The front edge of a 1.5 m display wing is a 10 x 2 mm S355 tube that is too weak near the root, and this part has to stiffen it without making the edge look wider. With u outward and v toward the rear, the tube runs from (8, -15) through corners at (225, -84) and (680, -110), bent to radii of 700 and 3,000 mm, toward (1440, -22); a 6 mm steel root plate lies under its first 30 mm. This edge carries 37.5 N of a push at the tip, at u = 1505, and must not stay bent; 60 are needed a year.

At the root plate's edge the push is 37.5 x 1,468 = 55 N m. The tube alone has 85 mm³, which means 648 MPa, so it would yield.

Material below the tube adds depth and no width. I weld a 6 mm S355 rod under it, with the centres 8 mm apart. Together they have I = 427 + 64 + 18.1 x 8² = 1,650 mm⁴, or 203 mm³ at the furthest fibre, and the stress falls to 271 MPa of 355.

The rod can stop where the tube manages alone. At u = 960 the moment is 37.5 x 545 = 20 N m, or 240 MPa in the bare tube.

It is rolled to the tube's own curve, with the same radii, so that the two touch all along. The first 25 mm lie in a slot of the root plate. Rod and plate are both 6 mm thick, so it can be dressed flush there.

The model, in FreeCAD:

```python
"""Forewing front spar."""

import math
import FreeCAD as App
import Part
from FreeCAD import Vector

SPAR_D, SPAR_ENDS = 6, {"front": 960, "rear": 830}  # a rod under each edge of the forewing makes one deep beam with the rim, from the root out to this u
FORE_RIM = [(8, -15, 0), (225, -84, 700), (680, -110, 3000), (1440, -22, 150), (1528, 52, 50), (1440, 148, 170), (965, 226, 650), (290, 68, 1500), (8, 43, 0)]
RIM_LET_IN = 30
SPAR_LET_IN = 25  # the spars lie flush in slots of the root plate, under the rim's ends


def bent_line(corners):
    """Straights through (x, y, bend radius), rounded at each corner."""
    points, edges = [Vector(x, y, 0) for x, y, _ in corners], []
    here = points[0]
    for a, b, c, (_, _, r) in zip(points, points[1:], points[2:], corners[1:]):
        come, go = (b - a).normalize(), (c - b).normalize()
        half = come.getAngle(go) / 2
        reach = r * math.tan(half)
        start, end = b - come * reach, b + go * reach
        middle = b + (go - come).normalize() * (r / math.cos(half) - r)
        edges += [Part.LineSegment(here, start).toShape(), Part.Arc(start, middle, end).toShape()]
        here = end
    return Part.Wire([*edges, Part.LineSegment(here, points[-1]).toShape()])


def bent(corners, d):
    path = bent_line(corners)
    start, following = [Vector(x, y, 0) for x, y, _ in corners[:2]]
    profile = Part.Wire(Part.Circle(start, following - start, d / 2).toShape())
    return path.makePipeShell([profile], True, False)


def spar_corners(edge):
    """Along the forewing's rim, from the slot in the root plate to the spar's end."""
    corners, end = FORE_RIM if edge == "front" else FORE_RIM[::-1], SPAR_ENDS[edge]
    points = [Vector(u, v, 0) for u, v, _ in corners]
    k = next(k for k, point in enumerate(points) if point.x > end)
    first, last = (points[1] - points[0]).normalize(), (points[k] - points[k - 1]).normalize()
    root, tip = points[0] + first * (RIM_LET_IN - SPAR_LET_IN), points[k] - last * ((points[k].x - end) / last.x)
    return [(root.x, root.y, 0), *corners[1:k], (tip.x, tip.y, 0)]


def make_forewing_front_spar():
    return bent(spar_corners("front"), SPAR_D)


result = make_forewing_front_spar()
Part.show(result)
```
